This plate joins a robot's base to its upper body (36 kg, plus 82 N m of tipping); 200 a year, indoors. From the axis, bearings from the front: M8 pillars below on a 300 mm circle at 30° and every 60°; at 0, 120 and 240°, lift guides with 8 mm spigots 107 mm out, 20 mm posts with M5 end screws 160 mm out and 90 mm each side, and 25 mm cable holes 116 mm out and 52 mm each side. At 60, 180 and 300°, 36 mm bearing housings sit 170 mm out with three M4 screws on 47 mm, and M8 × 1 switches 45 mm each side. Air ducts, 100 × 30 mm, pass 148 to 178 mm out at 120 and 240°; a 38 mm motor hangs through 160 mm ahead and 41 mm to the robot's left, and its bracket has two M5 screws 17 mm to the right, 148 and 172 mm ahead. A 160 × 110 mm circuit board below the centre needs access; a lid over it has four M4 screws, 50 mm each side, 67 mm ahead and 82 mm behind. At 120 and 240°, each air duct has an M4 screw 163 mm out and 59 mm each side, and the base's cover has M4 screws 192.5 mm from the axis, 22.5° each side. The surrounding shell's inside radius is 202 mm; its lower tabs, 4.5° wide, reach in to 199.15 mm at 34.7° each side of 0, 120 and 240°.

Everything on this plate is a position, so I make it one flat sheet: laser cut, then drilled, reamed and tapped in a jig. Bending or welding would only disturb the places.

Each post stands 34 mm outside a pillar, and that offset loads the plate. The worst post brings about 200 N, or 6.8 N m. Across a 40 mm strip, less the 9 mm pillar hole, 6.35 mm sheet sees about 33 MPa, far below the yield of 5052-H32. The thickness also gives M4 screws nine turns of thread, so no nuts are needed.

The lift guides must stand parallel, so their spigots get reamed 8 mm holes, while posts and pillars have clearance holes. A 160 × 72 mm opening over the board's rear half lets a hand reach its plugs, and two 10 mm holes let a screwdriver reach the board's front screws. The outline is 199 mm in radius, with a rim out to 201.4 mm at the three housings.

CAD program (FreeCAD, mm):

```python
"""Waist plate, drawn in its place in the robot: the axis is z, the front is -y, bearings count toward +x, the robot's left, and the top face lies at z = 368. The lift guides stand in its reamed holes. The circuit board is unscrewed and lifted out through its opening. Its rim stands out at each bearing housing, and holds the shell's lower tabs sideways."""

import math
import FreeCAD as App
import Part
from FreeCAD import Vector

PLATE_T = 6.35
CLEAR = {3: 3.4, 4: 4.5, 5: 5.5, 6: 6.6, 8: 9, 10: 11}
WALL = 3
BODY_R = 205
FLAPS, SECTORS, SIDES = (60, 180, 300), (0, 120, 240), (120, 240)
PILLAR_CIRCLE = 300
BLOCKS_AT = range(30, 360, 60)
POWER_BOARD = (160, 110)
BOARD_MARGIN = 5
FRAME_R = 199
FRAME_Z0 = 368
POST_AT = (90, -160)
GUIDE_Y = -107
LOOM_AT = (52, -116)
LOOM_HOLE = 25
TAB_AT = 34.7
TAB_ARC = 4.5
COVER_BLOCK_AT = 22.5
COVER_BLOCK_R = 192.5
WAIST_OPENING = (80, -2, 70)
LID_SEAL_ROOM = (80.5, -56, 71)
LID_SCREW_LAP = 11
GUIDE_SPIGOT = (8, 6, 5)
AIR_WAY = (50, -178, -148)
PULLEY_Y = -160
WORM_X = 22
WORM_FOOT = [(-17, -148), (-17, -172)]
FLAP_R = 170
HOUSING_BOLTS = 47
FLAG_R = 45
HOUSING_D = 36


def sin(angle):
    return math.sin(math.radians(angle))


def cos(angle):
    return math.cos(math.radians(angle))


def turned(bearing, x, y):
    """The point (x, y) carried round the robot's axis."""
    return x * cos(bearing) - y * sin(bearing), x * sin(bearing) + y * cos(bearing)


def both(points):
    """Each point and its mirror image in x."""
    return [(side * x, y) for x, y in points for side in (1, -1)]


def rod(d, start, end, at=(0, 0)):
    """A cylinder along z."""
    return Part.makeCylinder(d / 2, end - start, Vector(*at, start))


def rods(d, start, end, points):
    return [rod(d, start, end, p) for p in points]


def oblong(u0, u1, v0, v1, radius, start, end):
    """A block with rounded upright edges."""
    block = Part.makeBox(u1 - u0, v1 - v0, end - start, Vector(u0, v0, start))
    return block.makeFillet(radius, [e for e in block.Edges if e.BoundBox.ZLength > 1])


def circle_of(d, bearings):
    return [(d / 2 * sin(a), -d / 2 * cos(a)) for a in bearings]


def in_sectors(points, sectors=SECTORS):
    return [turned(a, *p) for a in sectors for p in points]


INLET_SCREWS = both([(AIR_WAY[0] + 9, (AIR_WAY[1] + AIR_WAY[2]) / 2)])


def board_holes(size, y=0):
    return [(i * (size[0] / 2 - BOARD_MARGIN), y + k * (size[1] / 2 - BOARD_MARGIN)) for i in (-1, 1) for k in (-1, 1)]


PILLARS = circle_of(PILLAR_CIRCLE, BLOCKS_AT)
POSTS, GUIDES, LOOMS = in_sectors(both([POST_AT])), in_sectors([(0, GUIDE_Y)]), in_sectors(both([LOOM_AT]))
HOUSING_SCREWS = circle_of(HOUSING_BOLTS, FLAPS)
FLAP_SWITCHES = both([(FLAG_R, 0)])
COVER_BLOCKS = [a + side * COVER_BLOCK_AT for a in SIDES for side in (1, -1)]


def at_flaps(points):
    return in_sectors([(x, y - FLAP_R) for x, y in points], FLAPS)


WAIST_LID_SCREWS = both([(50, LID_SEAL_ROOM[1] - LID_SCREW_LAP), (50, LID_SEAL_ROOM[2] + LID_SCREW_LAP)])
WAIST_HOLES = [
    (4, [*at_flaps(HOUSING_SCREWS), *circle_of(2 * COVER_BLOCK_R, COVER_BLOCKS), *WAIST_LID_SCREWS, *in_sectors(INLET_SCREWS, SIDES)]),
    (5, WORM_FOOT),
    (8, at_flaps(FLAP_SWITCHES)),
    (GUIDE_SPIGOT[0], GUIDES),
]


def frame_plate(z):
    """The round sheet, with its rim standing out at the bearing housings."""
    rim_r = BODY_R - WALL - 0.6
    half_arc = (120 - 2 * TAB_AT - TAB_ARC - 0.2) / 2

    def at(r, bearing):
        return Vector(r * sin(bearing), -r * cos(bearing), z)

    edges = []
    for a in FLAPS:
        start, end, following = a - half_arc, a + half_arc, a + 120 - half_arc
        edges += [
            Part.Arc(at(rim_r, start), at(rim_r, a), at(rim_r, end)).toShape(),
            Part.makeLine(at(rim_r, end), at(FRAME_R, end)),
            Part.Arc(at(FRAME_R, end), at(FRAME_R, a + 60), at(FRAME_R, following)).toShape(),
            Part.makeLine(at(FRAME_R, following), at(rim_r, following)),
        ]
    return Part.Face(Part.Wire(edges)).extrude(Vector(0, 0, PLATE_T))


z, (half, y0, y1) = FRAME_Z0 - PLATE_T, WAIST_OPENING
low, high = z - 1, FRAME_Z0 + 1

tools = [oblong(-half, half, y0, y1, 12, low, high)]

# posts, bearing housings and cables
for d, points in ((CLEAR[5], POSTS), (HOUSING_D + 0.2, at_flaps([(0, 0)])), (LOOM_HOLE, LOOMS)):
    tools += rods(d, low, high, points)

tools += rods(10, low, high, board_holes(POWER_BOARD)[::2])
tools.append(rod(41, low, high, (WORM_X + 19, PULLEY_Y)))
tools += rods(CLEAR[8], low, high, PILLARS)

air_half, front, back = AIR_WAY
air_way = oblong(-air_half, air_half, front, back, 6, low, high)
tools += [air_way.rotated(Vector(0, 0, 0), Vector(0, 0, 1), a) for a in SIDES]

for d, points in WAIST_HOLES:
    tools += rods(d, low, high, points)

result = frame_plate(z).cut(tools)
Part.show(result)
```
